We need a ring that holds a lantern's dome down on its cage and that the owner can prise off to change the battery. Measure heights from the cage's shoulder, which is 89 mm across.

- Above the shoulder the cage has a neck 85.1 mm across and 3 mm high. Four beads, each 12 mm wide, stand on it at 0, 90, 180 and 270°. They reach 86.2 mm across, and their undersides start 1.3 mm up and slope 45°.
- The dome's flange, 85 mm across, has its top 4.2 mm up. The dome above it is 80.6 mm across.
- At 180° the cage's outer face has a notch 1.3 mm deep and 18.4 mm wide, reaching 9.2 mm below the shoulder. It narrows to 16.4 mm at its foot, and its corners, those at the mouth too, are rounded by 3 mm.

In a hot car, trapped air pushes the dome up with 65 N. The ring is out in the rain and touches nothing live. The product may be 90 mm across. Yearly need: 100,000.

Holding 65 N and yet coming off by hand calls for a snap with sloped faces. ABS bends enough for that, and a plain two-plate mould makes it.

Four catches, 12 mm wide, match the beads. They reach in to 85.2 mm across and so grip 0.5 mm behind each bead; each carries about 16 N. Their 45° backs let them strip off the mould's core, which opens the 86.4 mm bore's ring by 1.4%, and let the ring be prised off later. The grip is shallow, so the hold needs a pull test.

The ring is 89 mm across, flush with the cage, and 5.6 mm high. Its top lies on the flange, 1.4 mm thick, with an opening of 80.8 mm that just clears the dome.

A tab 18 mm wide and 9 mm long fills the notch with 0.2 mm of play. It brings the catches over the beads, and its lower end is the place to start prising. The play under that end is only 0.2 mm, too narrow for a fingernail or a screwdriver, so a slot 8 mm wide and 1.5 mm high is cut up into it. This opens 1.7 mm for a screwdriver's blade, which bears on the notch's foot and lifts the tab.

The tab's outer face leans out by 0.1 mm towards its end, so that the cavity forms it and leaves the catch above free to spring out by the 0.6 mm that it needs to strip. If the face leant in, the mould's core half would have to form it, and the steel there would hold the catch. The tab's end therefore stands 0.2 mm proud of the cage, 44.6 mm from the axis, where 45 mm is allowed.

The model, in CadQuery:

```python
"""Collar, in its place on the lantern: the cage's shoulder is at z = 97, and the dome rises towards +z."""

import cadquery as cq

SEAM_Z = 97
CATCH_Z = 98.3
RIM_R = 42.55
BEAD_R = 43.1
CATCH_W = 12
DOME_R = 40.3
FLANGE_Z = 101.2
COLLAR_R, COLLAR_Z = 44.5, 102.6
TAB_W, TAB_Z = 18, 88
SLOT_W, SLOT_H = 8, 1.5  # takes a screwdriver at the tab's end


def turned(*outline):
    """A body of revolution about the axis from its (r, z) outline."""
    return cq.Workplane("XZ").polyline(outline).close().revolve(360, (0, 0, 0), (0, 1, 0))


def tab(play):
    """The collar's tab, drawn out along -x."""
    half = TAB_W / 2 + play
    side = [(half - 1, TAB_Z), (half, SEAM_Z), (half + 5, SEAM_Z), (half + 5, SEAM_Z + 1)]
    points = side + [(-y, z) for y, z in reversed(side)]
    outline = (
        cq.Sketch()
        .polygon(points + points[:1])
        .vertices(cq.selectors.BoxSelector((-half - 1, TAB_Z - 1, -1), (half + 1, SEAM_Z + 0.5, 1)))
        .fillet(3)
        .reset()
    )
    return cq.Workplane("YZ").placeSketch(outline).extrude(-60).translate((0, 0, -play))


def catches(*outline):
    """Four short lengths of a ring with this (r, z) outline, sloped both ways so that collar and rim bend past each other."""
    return (
        cq.Workplane("XY")
        .rect(2 * COLLAR_R, CATCH_W)
        .extrude(COLLAR_Z)
        .union(cq.Workplane("XY").rect(CATCH_W, 2 * COLLAR_R).extrude(COLLAR_Z))
        .intersect(turned(*outline))
    )


bore = BEAD_R + 0.1
section = (
    cq.Sketch()
    .polygon([
        (bore, SEAM_Z),
        (COLLAR_R, SEAM_Z),
        (COLLAR_R - 0.1, COLLAR_Z),
        (DOME_R + 0.1, COLLAR_Z),
        (DOME_R + 0.15, FLANGE_Z),
        (bore - 0.05, FLANGE_Z),
        (bore, SEAM_Z),
    ])
    .vertices(cq.selectors.NearestToPointSelector((COLLAR_R - 0.1, COLLAR_Z, 0)))
    .fillet(1)
    .reset()
    .vertices(cq.selectors.NearestToPointSelector((bore - 0.05, FLANGE_Z, 0)))
    .fillet(0.5)
    .reset()
)
collar = (
    cq.Workplane("XZ")
    .placeSketch(section)
    .revolve(360, (0, 0, 0), (0, 1, 0))
    .union(catches((bore + 0.3, SEAM_Z), (bore + 0.3, CATCH_Z + 0.9), (RIM_R + 0.05, CATCH_Z), (RIM_R + 0.05, CATCH_Z - 0.3), (bore, SEAM_Z)))
    # the tab's outer face leans out, for the mould's cavity to form it and leave the catch free
    .union(tab(0).intersect(turned((bore + 0.1, TAB_Z), (COLLAR_R + 0.1, TAB_Z), (COLLAR_R, SEAM_Z), (bore, SEAM_Z))))
    .cut(
        cq.Workplane("YZ")
        .polyline([
            (-SLOT_W / 2, TAB_Z),
            (SLOT_W / 2, TAB_Z),
            (SLOT_W / 2 - 0.1, TAB_Z + SLOT_H),
            (0.1 - SLOT_W / 2, TAB_Z + SLOT_H),
        ])
        .close()
        .extrude(-60)
    )
)

result = collar
```
